Six springs of 5 mm diameter, on a 38.6 mm circle, push this moving brake plate against a friction ring of 49 to 59 mm diameter, and a 73 mm electromagnet with a coil groove from 47 to 60 mm pulls it back 0.15 mm, sending an estimated 0.73 mWb through it. Three fixed spacers of 5.5 mm diameter, on a 66 mm circle at 30, 150 and 270°, guide it and take 1.5 N m of brake torque, while a 19.8 mm shaft passes through the middle and two coil wires pass in a lane 6.2 mm wide, centred at x = 4.5 mm and starting at y = 30.6 mm. Its thickness is part of the air gap and may vary by only 0.01 mm each way; the yearly need is 5,000.

The plate must carry magnetic flux and keep an exact thickness. Mild steel S235 does the first; blanking, then grinding both faces, does the second. Zinc plating guards against rust. At 5 to 8 µm a face it adds 0.010 to 0.016 mm, so the plate is ground to 3.787 mm, within 0.006 mm each way, and measures 3.791 to 3.809 mm once plated.

Flux is densest where it crosses the coil groove's inner edge. At 3.8 mm thick, that section is π x 47 x 3.8 = 561 mm², so 0.73 mWb makes 1.3 T, short of saturation.

The outside matches the magnet at 73 mm. A 24 mm bore clears the shaft by 2.1 mm and leaves nearly 5 mm of plate inside the springs.

Three open notches, 5.7 mm wide, fit round the spacers with 0.1 mm a side. Each takes 1,500 / (3 x 33) = 15 N. They stop at a radius of 30.15 mm and the wire notch at 30.6 mm, so the friction ring, 29.5 mm in radius, meets an unbroken face.

The model, in CadQuery:

```python
"""Armature."""

import cadquery as cq

BRAKE_D = 73
BRAKE_SCREW_CIRCLE = 66
ARMATURE_T, ARMATURE_BORE = 3.8, 24  # ground from 4
LEAD_X = 4.5
LEAD_SLOT_W = 6.2
LEAD_FLOOR = 30.6
LEAD_NOTCH_R = 2
SPACER_D = (3.2, 5.5)
SPACER_PLAY = 0.2
PLATE_SCREW_TURN = 30
bore = ARMATURE_BORE
outside = BRAKE_D
thickness = ARMATURE_T
spacers = 3

plate = cq.Workplane("XY").circle(outside / 2).circle(bore / 2).extrude(thickness)

lead_notch = (
    cq.Workplane("XY", origin=(LEAD_X, LEAD_FLOOR, 0))
    .box(LEAD_SLOT_W, 10, thickness, centered=(True, False, False))
    .edges("|Z")
    .fillet(LEAD_NOTCH_R)
)
plate = plate.cut(lead_notch)

if spacers:
    slot_w = SPACER_D[1] + SPACER_PLAY
    spacer_slots = (
        cq.Workplane("XY")
        .polarArray(BRAKE_SCREW_CIRCLE / 2 + 5, PLATE_SCREW_TURN, 360, spacers)
        .slot2D(10 + slot_w, slot_w)
        .extrude(thickness)
    )
    plate = plate.cut(spacer_slots)

result = plate
```
